The signal lead of a motor's encoder leaves square through the wall of a cast cover. One part has to seal it, hold it and guard its cores. Datum: the cover's outer face, on the hole's axis.
- Cover: 6.5 mm hole, wall 2.5 mm thick.
- Clamping piece outside, screwed hard against the cover: a pocket 9.2 mm across and 4 mm deep, with a 6.4 mm hole in its roof for the lead.
- Lead: 6 mm jacket, ending just outside the cover. From there four 1 mm cores go on through the wall, side by side, 4 mm over all.
- Bonding to the jacket is allowed. A 50 N pull on the lead must be held.
- IP55, near 100 °C, 20,000 motors a year.

Seal, strain relief and edge guard all want something soft, so one piece of nitrile does the three jobs.

The head is 9 mm across and 4.8 mm high in a 4 mm pocket. Screwing the clamp down squeezes it by 0.8 mm, or 17%, against cover, roof and jacket. There is only 0.1 mm of room round it, so the rest of the rubber presses into the jacket and the gap in the roof.

The jacket sits in a 6 mm bore and stops on a step 1 mm above the cover. That leaves 3.8 mm of bonded length, or 72 mm²: a 50 N pull is 0.7 MPa in the bond, which needs a test. The head is wider than the roof's hole, so it cannot follow the lead out.

Below, a 2.4 mm nose lines the cover's hole, tapering from 6.5 to 6.3 mm. Its 4.5 mm bore passes the row of cores. The nose ends 0.1 mm short of the hole's inner edge, but its bore holds the cores 1 mm in from that edge.

The part in CadQuery (millimetres):

```python
"""Encoder bush. Bonded to the jacket, and squeezed round it by the clamping piece; its nose lines the hole in the cover."""

import cadquery as cq

SIDE = 80
WIRE_HOLE = 6.5  # in the cover
COVER_BAY = (26, 37.6, 10.4)  # room inside the cover: width, reach from the motor's axis to the wall, width at the lead's hole
ENCODER_LEAD_D = 6
ENCODER_BUSH = (9, 4, 0.8)  # diameter, depth of its pocket, squeeze
SLEEVE_BORE = 4.5  # of the rubber that lines a wire hole


bore, length, r, top = SLEEVE_BORE, SIDE / 2 - COVER_BAY[1], ENCODER_BUSH[0] / 2, ENCODER_BUSH[1] + ENCODER_BUSH[2]
bush = (
    cq.Workplane("XZ")
    .polyline([(bore / 2, 1), (ENCODER_LEAD_D / 2, 1), (ENCODER_LEAD_D / 2, top), (r, top), (r, 0), (WIRE_HOLE / 2, 0),
               (WIRE_HOLE / 2 - 0.1, -length), (bore / 2, -length)])
    .close()
    .revolve(360, (0, 0, 0), (0, 1, 0))
)

result = bush
```
